Two cycloid discs run 1 mm apart and must not rub on each other; something has to fill that gap. Take the reducer's axis as the centre.

Each disc orbits 0.8 mm off the axis, on opposite sides, at 1,950 rpm. A disc has a 52 mm bore full of rollers, and lobes whose roots lie on an 86.4 mm circle. Eight sleeves of 10 mm stand through the gap on a 69 mm circle and go round slowly with the output. A shaft collar of 47.6 mm turns inside the gap, and fixed ring pins reach in to 88 mm.

There is no thrust to speak of, only the discs' drift along the axis. Grease is present throughout. Quantity: 500 a year.

A flat ring is enough, because it only keeps two faces apart. It is laser-cut from 1 mm hardened spring-steel strip, which brings the right thickness and a hard surface without grinding.

Eight 10.5 mm holes hang it on the sleeves with 0.25 mm of room a side, so it turns with the output and needs no fixing of its own.

The edges follow from the orbit. A root comes as close to the axis as 43.2 − 0.8 = 42.4 mm, so an outside of 84 mm keeps the ring behind solid disc and away from the ring pins. A disc's bore reaches out to 26 + 0.8 = 26.8 mm, so a 55 mm bore stays clear of the rollers and the collar. The narrowest steel, inside the holes, is 1.75 mm wide.

The part in build123d (millimetres):

```python
"""Disc spacer."""

from math import cos, radians, sin
from build123d import *

DISC_GAP = 1
DISC_SPACER_D, DISC_SPACER_BORE_D, DISC_SPACER_HOLE_D = 84, 55, 10.5
POST_PCD = 69
POSTS = 8


def polar(r, angle):
    return r * cos(radians(angle)), r * sin(radians(angle))


def circle_of(pcd, count, phase=0):
    return [polar(pcd / 2, phase + k * 360 / count) for k in range(count)]


DISC_HOLE_AT = circle_of(POST_PCD, POSTS)

with BuildPart() as spacer:
    with BuildSketch():
        Circle(DISC_SPACER_D / 2)
        Circle(DISC_SPACER_BORE_D / 2, mode=Mode.SUBTRACT)
        with Locations(*DISC_HOLE_AT):
            Circle(DISC_SPACER_HOLE_D / 2, mode=Mode.SUBTRACT)
    extrude(amount=DISC_GAP)

result = spacer.part
```
